A track's idler wheel is held by a fork that slides in line with a tension screw, and this part is one side of it, joining the idler's axle to a cross bar. With the axle as datum, the bar (25 mm long by 40 mm high in section) lies 210 to 235 mm back on the screw's line, and an M10 bolt enters the axle's end. Between the idler's face and the frame plate there are 9 mm of room, and a fixed 30 mm sleeve has its centre 38 mm below the line, 136 mm back. The fork moves 15 mm forward and 35 back. The idler can press back with 8.8 kN, shared by two sides, in silty water; the yearly need is 160.

Each side carries 4.4 kN in compression. A flat strip of 6 mm 304 does that and leaves 3 mm of the 9 mm gap for running clearance. It is laser-cut and welded to the bar without any bending.

The height is 40 mm, the same as the bar, so the weld runs its full depth. The lower edge is then 20 mm below the screw's line and passes 3 mm above the fixed sleeve through the whole travel, since the strip moves parallel to that line.

Beside the 11 mm bolt hole the section is 6 × 29 mm, which gives 25 MPa. Buckling governs a thin strip: over 210 mm, with both ends taken as pinned, it would need about 31 kN, seven times the load. The front end is rounded at 20 mm about the bolt.

The model, in OpenSCAD:

```openscad
// Fork leg. z runs forward along the tension screw, from the idler's axle.

$fn = 96;
eps = 0.01;

PLATE = 6;
CLEAR = 11;  // M10, ISO 273 medium
FORK_BACK = 235;
FORK_BAR = [25, 40];

module leg() {
    rotate([90, 0, 90])
        linear_extrude(height = PLATE, center = true)
            difference() {
                union() {
                    translate([-FORK_BAR[1] / 2, -FORK_BACK])
                        square([FORK_BAR[1], FORK_BACK]);
                    circle(d = FORK_BAR[1]);
                }
                circle(d = CLEAR);
            }
}

leg();
```
